A pivot is wanted for the hinge of a folding step stool, where two steel lugs, each 3.5 mm thick, must turn freely for years with a 0.7 mm gap between them for a wave washer. The outer lug has a 6.2 mm hole and the inner one 4.7 mm. The worst load is 1,070 N across the pivot. On the outside a plastic cover has a 9.7 mm eye round the pivot, and its surface is about 5 mm off the lug; the pivot should fill that eye neatly. Behind the inner lug, the end of the deck leaves 1.5 mm. It must not loosen or rust in a damp kitchen. Two go into each stool, so 100,000 a year.

The joint must be tight on one lug and free on the other, which a shoulder rivet does. The shoulder is 6 mm across and 4.2 mm long, the outer lug plus the gap. It stops against the inner lug, so setting the rivet cannot squeeze the hinge shut.

A 4.5 mm tenon passes the inner lug, and its hollow tail is rolled over behind. The roll is 1 mm high and fits the 1.5 mm there. The load crosses at the tenon: 1,070 / 15.9 = 67 MPa in shear.

The head is 9 mm across and 5.5 mm high, so it fills the eye with 0.35 mm all round and stands about half a millimetre proud, with a low crown. It is cold headed from C10C, soft enough to roll, and zinc plated.

The part in FreeCAD (millimetres):

```python
"""Hinge rivet."""

import math

import FreeCAD as App
import Part
from FreeCAD import Vector

PLATE_T = 3.5
WAVE_GAP = 0.7
HEAD_CROWN = 1.2
HINGE_HEAD_D = 9
HINGE_HEAD_H = 5.5
PIVOT_D = 6
PIVOT_TENON = 4.5
HEAD_R, TAIL_WALL, ROLL_WALL, ROLL_W, ROLL_H = 0.2, 0.8, 0.75, 2.4, 1
JOGGLE = PLATE_T + WAVE_GAP
HINGE_RIVET = (HINGE_HEAD_D, HINGE_HEAD_H, PIVOT_D, JOGGLE, PIVOT_TENON, JOGGLE + PLATE_T)


def make_pivot_rivet(head_d, head_h, shoulder_d, shoulder_l, tenon_d, grip):
    """As set, with its tail rolled over onto the work. The origin is under the head."""
    r, bore, rim = tenon_d / 2, tenon_d / 2 - TAIL_WALL, Vector(head_d / 2, 0, head_h - HEAD_CROWN)
    half_angle = math.atan2(HEAD_CROWN, head_d / 2)
    crown_r = head_d / 2 / math.sin(2 * half_angle)
    crown_mid = Vector(crown_r * math.sin(half_angle), 0, head_h - crown_r * (1 - math.cos(half_angle)))
    crown_top = Vector(0, 0, head_h)

    outline = Part.makePolygon([
        crown_top,
        Vector(0, 0, TAIL_WALL - grip),
        Vector(bore, 0, TAIL_WALL / 2 - grip),
        Vector(bore, 0, -grip),
        Vector(r, 0, -grip),
        Vector(r, 0, -shoulder_l),
        Vector(shoulder_d / 2, 0, -shoulder_l),
        Vector(shoulder_d / 2, 0, 0),
        Vector(head_d / 2, 0, 0),
        rim,
    ])
    crown = Part.Arc(rim, crown_mid, crown_top).toShape()
    profile = Part.Face(Part.Wire(outline.Edges + [crown]))
    rivet = profile.revolve(Vector(0, 0, 0), Vector(0, 0, 1), 360)
    head_edges = [
        e for e in rivet.Edges
        if len(e.Vertexes) == 1 and -0.1 < e.Vertexes[0].Z < head_h - HEAD_CROWN / 2
    ]
    rivet = rivet.makeFillet(HEAD_R, head_edges)

    roll_r = r - ROLL_WALL
    roll_base = Vector(0, 0, -grip - ROLL_H)
    roll = Part.makeCylinder(roll_r + ROLL_W, ROLL_H, roll_base).cut(
        Part.makeCylinder(roll_r, ROLL_H, roll_base)
    )
    roll_edges = [
        e for e in roll.Edges
        if len(e.Vertexes) == 1 and e.Vertexes[0].Z < -grip - ROLL_H / 2
    ]
    roll = roll.makeFillet(TAIL_WALL, roll_edges)
    return rivet.fuse(roll).removeSplitter()


result = make_pivot_rivet(*HINGE_RIVET)
Part.show(result)
```
